Design what clamps the ankle servo and stands it on the sole in a small walking robot's left foot, one a year. Datum is the ankle axis at the servo's base, which faces forward; y runs rearward. The case is 40 to 40.4 mm long and 20 mm high, centred 9.5 mm outboard, and takes M2 screws from the front on 34.5 x 15.5 mm; 0.7 mm ridges, 18 mm high, cross its ends from y = 26.7. Its lead leaves inboard at y = 4.5 in a sleeve 6 mm high and 5 mm long; the servo goes in from the rear. The sole's floor is 16 mm below the axis, and its side flanges, bent to suit, bring M2 screws at y = 8 and 26, 12.9 mm below the axis. An M3 clinch standoff with a 4.2 mm barrel stands forward on the axis as a pivot, and a 1.6 mm pin 7 mm below it aligns the pivoting disc. The foot carries 5 N.

A U of 1 mm 5052-H32 aluminium does both jobs: its front plate takes the case screws and standoff, and its side walls reach down to the sole. The walls are 40.5 mm apart inside, so the longest case still slides in. The bends beside the plate have an inside radius of 1 mm and the case's base edges a bevel of only 0.5 mm, with which a 40.4 mm case would ride on the bends and stand about 0.2 mm off the plate. So the bevel at both ends of the case is filed to 1 mm before the servo goes in, and the case seats flat on the plate.

Each wall turns inward at the bottom into a seat 5 mm wide. The seats lie flat on the sole's floor, set its pitch and carry the weight; a bare sheet edge would ride on the sole's bend radius.

The inboard wall has a slot 7.5 mm high that runs out to the rear, so the servo goes in with its sleeve. The flange holes are tapped M2 in the walls, 2.5 turns each, so no nuts have to be held inside. Towards the rear the walls slope down and pass under the servo's ridges, which wouldn't fit between them. The plate also has a 12 mm opening.

The screw and standoff holes are drilled, reamed or tapped after bending, so the bends can't shift them.

The model, in FreeCAD:

```python
"""Left ankle holder. Origin on the ankle axis in the plate's front face, 1 mm ahead of the servo's base; +X outboard, +Y rearward, +Z up.
The tray is the foot's sole, the idler the pivoting disc."""

import math
import FreeCAD as App
import Part
from FreeCAD import Vector

T = 1.0  # bracket sheet
BEND_R = T  # the bevel at both ends of the servo's base is filed to 1 mm to clear it
OUT_R = BEND_R + T
M2 = 2.0
M2_CLEAR = 2.2
TAPPING_HOLE = 1.6
SERVO_L = 40
SERVO_MID = 9.5  # from the shaft to the middle of the case
CASE_SCREWS = [(SERVO_MID + i * 34.5 / 2, j * 15.5 / 2) for i in (-1, 1) for j in (-1, 1)]
HORN_FACE = 41  # above the servo's base
HORN_R = 7  # radius of the idler's circle of holes; the aligning pin goes through the lowest
ANKLE_Z = 18
YOKE_REAR = 24
SERVO_BASE_Y = YOKE_REAR - T - HORN_FACE
HOLDER_Y = SERVO_BASE_Y - T
SERVO_PLAY = 0.5  # standard cases are up to 0.4 longer than their name
HOLDER_W, HOLDER_TOP, HOLDER_BOTTOM = SERVO_L + SERVO_PLAY + 2 * T, 10, -11
OPENING_D, OPENING_X = 12, 19.2
WALL_TOP_L, WALL_SLOPE_L, WALL_L, WALL_TAIL_Z = 12, 27.5, 35, -9.5
SEAT_W = 5  # each wall turns inward and lies on the tray's floor, where a straight edge would ride on its bend
WINDOW_L, WINDOW_H, WINDOW_WRAP = 10, 7.5, 2.2
INNER_TAB_L = 14  # the inner window opens to the rear, so that the servo slides in with its lead
STANDOFF_D = 4.2
TRAY_Y = -1
FLANGE_SCREWS = (-9, 9)  # each has 2.5 turns in the holder: 0.1 N m tightens it to 250 N, and it strips at about 600
FLANGE_SCREW_Z = 4.1  # clear of the holder's bend
PAD_T = 1


def channel(width, depth, t=T):
    """Section of a U bent to a radius of one thickness: the outside of its web lies on the X axis, its legs point to +Y."""
    w, r = width / 2, 2 * t
    c = w - r  # centres of the bends
    k = math.sqrt(0.5)

    def line(x1, y1, x2, y2):
        return Part.LineSegment(Vector(x1, y1, 0), Vector(x2, y2, 0)).toShape()

    def bend(side, radius):
        return Part.Arc(Vector(side * (c + radius), r, 0),
                        Vector(side * (c + radius * k), r - radius * k, 0),
                        Vector(side * c, r - radius, 0)).toShape()

    return Part.Face(Part.Wire([
        line(-w, depth, -w, r),
        bend(-1, r),
        line(-c, 0, c, 0),
        bend(1, r),
        line(w, r, w, depth),
        line(w, depth, w - t, depth),
        line(w - t, depth, w - t, r),
        bend(1, t),
        line(c, t, -c, t),
        bend(-1, t),
        line(-w + t, r, -w + t, depth),
        line(-w + t, depth, -w, depth),
    ]))


def circle_of(radius, angles):
    return [(radius * math.cos(math.radians(a)), radius * math.sin(math.radians(a))) for a in angles]


HORN_HOLES = circle_of(HORN_R, range(0, 360, 90))  # in the idler
CLOCKING_HOLE = HORN_HOLES[3]

floor, relief = PAD_T + T - ANKLE_Z, OUT_R + T / 2
inner_x = SERVO_MID - HOLDER_W / 2

holder = channel(HOLDER_W, WALL_L).translated(Vector(SERVO_MID, 0, -ANKLE_Z)).extrude(Vector(0, 0, 2 * ANKLE_Z))

# the walls slope to the rear and reach down into the tray
outline = [(0, HOLDER_TOP), (0, HOLDER_BOTTOM), (relief, HOLDER_BOTTOM), (relief, floor + OUT_R), (WALL_L, floor + OUT_R),
           (WALL_L, WALL_TAIL_Z), (WALL_SLOPE_L, WALL_TAIL_Z), (WALL_TOP_L, HOLDER_TOP), (0, HOLDER_TOP)]
side = Part.Face(Part.makePolygon([Vector(SERVO_MID - HOLDER_W, y, z) for y, z in outline]))
holder = holder.common(side.extrude(Vector(2 * HOLDER_W, 0, 0)))

# a seat under each wall sets the sole's pitch and carries the weight; its bend leads the holder into the tray
seats = channel(HOLDER_W, OUT_R + T)
seats.Placement = App.Placement(Vector(SERVO_MID, relief, floor), App.Rotation(Vector(1, 0, 0), 90))
seats = seats.extrude(Vector(0, WALL_L - relief, 0))
seats = seats.cut(Part.makeBox(HOLDER_W - 2 * SEAT_W, WALL_L, 2 * OUT_R,
                               Vector(inner_x + SEAT_W, 0, floor - OUT_R)))
holder = holder.fuse(seats).removeSplitter()

# a window through each corner; the inner one passes the lead, and runs out to the rear
for i in (-1, 1):
    holder = holder.cut(Part.makeBox(2 * WINDOW_WRAP, 2 * WINDOW_L, WINDOW_H,
                                     Vector(SERVO_MID + i * HOLDER_W / 2 - WINDOW_WRAP, -WINDOW_L, -WINDOW_H / 2)))
holder = holder.cut(Part.makeBox(T, WALL_L, WINDOW_H, Vector(inner_x, WINDOW_L, -WINDOW_H / 2)))
holder = holder.cut(Part.makeBox(T, WALL_L, HOLDER_TOP, Vector(inner_x, INNER_TAB_L, 0)))

holes = [(0, 0, STANDOFF_D), (OPENING_X, 0, OPENING_D)]
holes += [(x, z, M2_CLEAR) for x, z in CASE_SCREWS]
# a pin through the idler's empty hole into this one clocks the idler until its screws are in
holes.append((*CLOCKING_HOLE, TAPPING_HOLE))
for x, z, d in holes:
    holder = holder.cut(Part.makeCylinder(d / 2, T, Vector(x, 0, z), Vector(0, 1, 0)))

# tapped for the flange screws
for y in FLANGE_SCREWS:
    holder = holder.cut(Part.makeCylinder(M2 / 2, 2 * HOLDER_W,
                                          Vector(SERVO_MID - HOLDER_W, TRAY_Y + y - HOLDER_Y, PAD_T + FLANGE_SCREW_Z - ANKLE_Z),
                                          Vector(1, 0, 0)))

result = holder.removeSplitter()
Part.show(result)
```
